In one upper corner of a robot cell, a bundle of cables 26 mm thick runs up past the joint between a post and the header tube above. The shield screens at least the top 150 mm of this run from the end window and from knocks. Take the corner where the header's underside meets the post's inner face as the datum: the bundle's centre is 50 mm from the post, and the window lies 128 mm in front of it, with the shield in between. The header is 60 mm wide and the post 100, and both can be welded to. The room is a wiped and rinsed food area; 40 cells are built a year.

A flat plate that fills the corner is enough, since nothing loads it beyond a knock. It is laser-cut from 3 mm stainless sheet, like the tubes it joins, and needs no bend or screw: two straight edges at right angles lie on the header and the post and are welded there.

It runs 190 mm along the header and 215 mm down the post. The bundle reaches 63 mm from the post, so it is covered for about 200 mm below the header.

The outer corner is not needed for that. It is cut away on a slant, with radii of 170 and 85 mm, so no sharp corner points into the window's opening and a cloth doesn't catch.

The model, in build123d:

```python
"""Cable shield. From the corner of header and post."""

from build123d import *

GUSSET_L, GUSSET_H, GUSSET_T, GUSSET_R = 190, 215, 3, 170


def outline(*corners):
    """A closed sketch through corners (u, v); a third number rounds that corner."""
    with BuildSketch() as sketch:
        with BuildLine():
            Polyline(*[c[:2] for c in corners], close=True)
        make_face()
        for u, v, radius in (c for c in corners if len(c) == 3):
            fillet(sketch.vertices().sort_by_distance((u, v, 0))[0], radius)
    return Sketch([f if f.normal_at().Z > 0 else -f for f in sketch.faces()])


sketch = outline((0, 0), (-GUSSET_L, 0), (-GUSSET_L, -GUSSET_H / 2, GUSSET_R), (-GUSSET_L / 3, -GUSSET_H, GUSSET_R / 2), (0, -GUSSET_H))
thickness = GUSSET_T
holes = ()

with BuildPart() as plate:
    extrude(sketch, thickness)
    for u, v, d in holes:
        with Locations((u, v)):
            Hole(d / 2)

result = plate.part
```
